A toy drone carries a Wi-Fi camera module in a two-part case under its nose. This is the lower half. Heights from the floor; X, Y from the drone's centre, nose toward −Y.
- Upper half: joint at 25.8, on the lens's axis. Shared outline 29 wide from Y −48 to −12, with a nose 13 wide reaching to −53.
- Module: board 25 wide, Y −45.5 to −14.5, underside 24.2; sensor block 8 wide, Y −49 to −44, down to 21.9; lens 7 across, pointing forward. It gives off 1 W.
- Two 1.7 x 12 screws at X ±9.5, Y −28 come from below, pass through board and upper half, and hold the case to the hull. Heads at 23.2, not standing out.
- Nothing lower than 15.
- 50,000 a year.

Splitting the case on the lens's axis gives each half an open half-circle, so neither needs a side core in its mould. The two must then line up round the lens, and ABS shrinks little and evenly, which suits that. The bore is 7.2 for the 7 mm lens, with a bezel 9.2 across and 0.6 proud round it.

The bottom lies at 20.6. With a wall of 1.1 the inside floor is at 21.7, just under the sensor block.

Two posts rise to 24.2 and carry the board. They are hollow from below: 3.7 mm wells sink the screw heads to 23.2, which leaves 1 mm of plastic under the board. The same two screws thus clamp the module, close the case and fix it to the hull. Five slots, 1.2 wide and 11 long, open the floor under the board to let the heat out.

CAD program (FreeCAD, mm):

```python
"""Camera bottom."""

import math
import FreeCAD as App
import Part
from FreeCAD import Vector

DRAFT = 0.7
VENT_W = 1.2
BIG_CLEAR = 1.9
BIG_WELL = 3.7
CAMERA_W, CAMERA_Y, CAMERA_BOTTOM, NOSE_W, NOSE_Y = 29, (-48, -12), 20.6, 13, -53
CAMERA_AXIS_Z, CAMERA_LENS_D, CAMERA_WALL, BEZEL_D, BEZEL_H = 25.8, 7, 1.1, 9.2, 0.6
CAMERA_SCREWS = [(-9.5, -28), (9.5, -28)]
CAMERA_BOARD_Z = 24.2


def slope(angle):
    return math.tan(math.radians(angle))


def post(x, y, d, z0, z1, draft=DRAFT):
    """A round boss or hole at x, y: d across at z0, narrowing toward z1."""
    far = d - 2 * abs(z1 - z0) * slope(draft)
    low, high = (d, far) if z1 > z0 else (far, d)
    return Part.makeCone(low / 2, high / 2, abs(z1 - z0), Vector(x, y, min(z0, z1)))


def outline(corners, z):
    """A closed wire at height z through square corners, each given as x, y and radius."""
    points = [Vector(x, y, z) for x, y, r in corners]
    starts, ends, arcs = [], [], []
    for i, p in enumerate(points):
        r = corners[i][2]
        u = (points[i - 1] - p).normalize()
        v = (points[(i + 1) % len(points)] - p).normalize()
        starts.append(p + u * r)
        ends.append(p + v * r)
        middle = p + (u + v) * (r * (1 - math.sqrt(0.5)))
        arcs.append(Part.Arc(starts[i], middle, ends[i]).toShape() if r else None)
    edges = []
    for i in range(len(points)):
        if arcs[i]:
            edges.append(arcs[i])
        edges.append(Part.LineSegment(ends[i], starts[(i + 1) % len(points)]).toShape())
    return Part.Wire(edges)


def pocket(xs, ys, z0, z1, r):
    """A rectangular pocket between xs and ys from z0 to z1, with corners of radius r."""
    corners = [(xs[0], ys[0], r), (xs[1], ys[0], r), (xs[1], ys[1], r), (xs[0], ys[1], r)]
    return Part.Face(outline(corners, z0)).extrude(Vector(0, 0, z1 - z0))


def about(middle, width):
    return middle - width / 2, middle + width / 2


def camera_outline(inset, z):
    """The case and its nose in plan, drawn in by inset."""
    side, nose_side = CAMERA_W / 2 - inset, NOSE_W / 2 - inset
    front, back, nose = CAMERA_Y[0] + inset, CAMERA_Y[1] - inset, NOSE_Y + inset
    r, nose_r = 3 - inset, 1.6 - inset
    return outline([
        (side, back, r),
        (-side, back, r),
        (-side, front, r),
        (-nose_side, front, 0),
        (-nose_side, nose, nose_r),
        (nose_side, nose, nose_r),
        (nose_side, front, 0),
        (side, front, r),
    ], z)


def camera_body(inset=0.0):
    """The half of the camera's case under the lens."""
    end = CAMERA_BOTTOM + inset
    taper = (CAMERA_AXIS_Z - end) * slope(2)
    return Part.makeLoft(
        [camera_outline(inset, CAMERA_AXIS_Z), camera_outline(inset + taper, end)], True, True)


half = camera_body().cut(camera_body(CAMERA_WALL))

# bezel and lens opening, along -y
forward = App.Rotation(Vector(1, 0, 0), 90)
bezel = Part.makeCylinder(BEZEL_D / 2, BEZEL_H + 0.4)
bezel.Placement = App.Placement(Vector(0, NOSE_Y + 0.4, CAMERA_AXIS_Z), forward)
lens = Part.makeCylinder((CAMERA_LENS_D + 0.2) / 2, 3)
lens.Placement = App.Placement(Vector(0, NOSE_Y + 2, CAMERA_AXIS_Z), forward)
above = Part.makeBox(40, 60, 10, Vector(-20, -65, CAMERA_AXIS_Z))
half = half.fuse(bezel).cut(lens).cut(above).removeSplitter()

for x, y in CAMERA_SCREWS:  # the module is clamped between these posts
    half = half.fuse(post(x, y, BIG_WELL + 2 * CAMERA_WALL, CAMERA_BOARD_Z, CAMERA_BOTTOM + 0.3, -DRAFT))
    half = half.cut(post(x, y, BIG_WELL, CAMERA_BOARD_Z - 1, CAMERA_BOTTOM, -DRAFT))
    half = half.cut(Part.makeCylinder(BIG_CLEAR / 2, CAMERA_AXIS_Z - CAMERA_BOTTOM, Vector(x, y, CAMERA_BOTTOM)))

for x in (-5, -2.5, 0, 2.5, 5):  # cooling slots
    half = half.cut(pocket(about(x, VENT_W), about(-22, 11), CAMERA_BOTTOM, CAMERA_BOTTOM + 2, VENT_W * 0.45))

result = half.removeSplitter()
Part.show(result)
```
